- Cylinder of a track adjuster. Grease behind a piston pushes the track's front wheel forward; the cylinder itself rests on two nested recoil springs.
- Datum: the mouth's face, on the axis.
- Piston: 70 mm seal, 40 mm long, 100 mm of travel. Grease arrives through its rod.
- Gland: M80 × 2 thread, 20 mm long, then a 70 mm pilot to 26 mm deep.
- Outer spring: 108 mm inside. It pushes forward with up to 96 kN through a ring of 96.5 mm bore, whose front face is at 15 mm.
- Inner spring: 63 mm inside, 105 mm outside, front end at 186 mm, up to 29 kN.
- Tie rod: M30 × 2, 33 mm screwed in, shoulder at 224 mm, pulling 95 kN.
- Grease rated at 440 bar.
- 300 a year.

The bore's depth adds up from its contents: 26 mm of gland, 40 mm of piston and 100 mm of travel make 166 mm. The outside must pass through the outer spring's 108 mm, so the barrel is 96 mm, with a 13 mm wall round the bore. At 440 bar the bore sees 44 × (48² + 35²) / (48² − 35²) = 144 MPa, within reach of plain C45.

The wall is thinnest just behind the collar, where the M80 thread's relief groove leaves 7.7 mm. The grease stays behind the piston's seal and doesn't reach it, but the groove is pulled lengthwise. With the piston against the gland at 440 bar, 169 kN, and 96 kN on the collar, its 2136 mm² see 124 MPa at most. The collar's load also acts up to 13.4 mm outside the middle of that wall. The collar's own ring, 17.5 × 15 mm, can take this bending alone: 96,000 × 13.4 / 2π over a plastic section modulus of 984 mm³ is 208 MPa, below the yield of normalised C45 in bar over 100 mm thick, about 275 MPa.

A collar 115 mm across and 15 mm long at the mouth takes the outer spring's ring. The base ends in a shoulder at 186 mm for the inner spring, and a 61 mm boss centres that spring and holds the tie rod's thread. The drilling for the thread leaves 15 mm of steel in front of the grease, or 6.6 mm at the tip if an ordinary 118° drill makes it. That is enough: even a disc 6.6 mm thick all over would see only 0.75 × 44 × (14 / 6.6)² = 148 MPa.

All of it is round, so it is turned from bar. The bore is honed for the seal, and a relief groove ends the M80 thread ahead of it.

The model, in CadQuery:

```python
"""Grease cylinder. The outer spring pushes on its collar, the inner one on its base."""

import cadquery as cq

TAKE_UP = 80
SLACKEN = 20
BORE_D = 70
PISTON_L = 40
GLAND_HEAD_L = 9
GLAND_THREAD = 80
GLAND_SCREWED = 20
GLAND_L = 35
BARREL_D, BARREL_BASE, BARREL_COLLAR_D, BARREL_COLLAR_L, BARREL_BOSS_L = 96, 20, 115, 15, 38
TIE_THREAD = 30
TIE_SCREWED = 33
FINE_PITCH = 2
INNER_WIRE = 21
INNER_D = 105
INNER_PILOT_D = INNER_D - 2 * INNER_WIRE - 2
BARREL_DEPTH = GLAND_L - GLAND_HEAD_L + TAKE_UP + PISTON_L + SLACKEN
BARREL_L = BARREL_DEPTH + BARREL_BASE + BARREL_BOSS_L

BARREL_SHOULDER = BARREL_DEPTH + BARREL_BASE
BARREL_OUTSIDE = [(BARREL_COLLAR_D / 2 - 1, 0), (BARREL_COLLAR_D / 2, 1), (BARREL_COLLAR_D / 2, BARREL_COLLAR_L), (BARREL_D / 2, BARREL_COLLAR_L), (BARREL_D / 2, BARREL_SHOULDER - 1), (BARREL_D / 2 - 1, BARREL_SHOULDER),
                  (INNER_PILOT_D / 2, BARREL_SHOULDER), (INNER_PILOT_D / 2, BARREL_L - 3), (INNER_PILOT_D / 2 - 3, BARREL_L)]
BARREL_RELIEF_Z = (GLAND_SCREWED - 3, GLAND_SCREWED + 1)
BARREL_INSIDE = [(BORE_D / 2, BARREL_DEPTH), (BORE_D / 2, BARREL_RELIEF_Z[1] + 2.5), (BORE_D / 2 + 1, BARREL_RELIEF_Z[1]), (GLAND_THREAD / 2, BARREL_RELIEF_Z[1]), (GLAND_THREAD / 2, 0)]
BARREL_THREAD, BARREL_DRILLED = TIE_SCREWED + 4, TIE_SCREWED + 10

relief = (
    cq.Workplane("XY")
    .workplane(offset=BARREL_RELIEF_Z[0])
    .circle(GLAND_THREAD / 2 + 0.3)
    .extrude(BARREL_RELIEF_Z[1] - BARREL_RELIEF_Z[0])
)

barrel = (
    cq.Workplane("XZ")
    .polyline([*BARREL_OUTSIDE, (0, BARREL_L), (0, BARREL_DEPTH), *BARREL_INSIDE])  # M80 x 2 in the mouth
    .close()
    .revolve(360, (0, 0, 0), (0, 1, 0))
    .cut(relief)
    .faces(">Z").workplane()
    .hole(TIE_THREAD, BARREL_THREAD)  # M30 x 2
    .faces(">Z").workplane()
    .hole(TIE_THREAD - FINE_PITCH, BARREL_DRILLED)
)

result = barrel
```
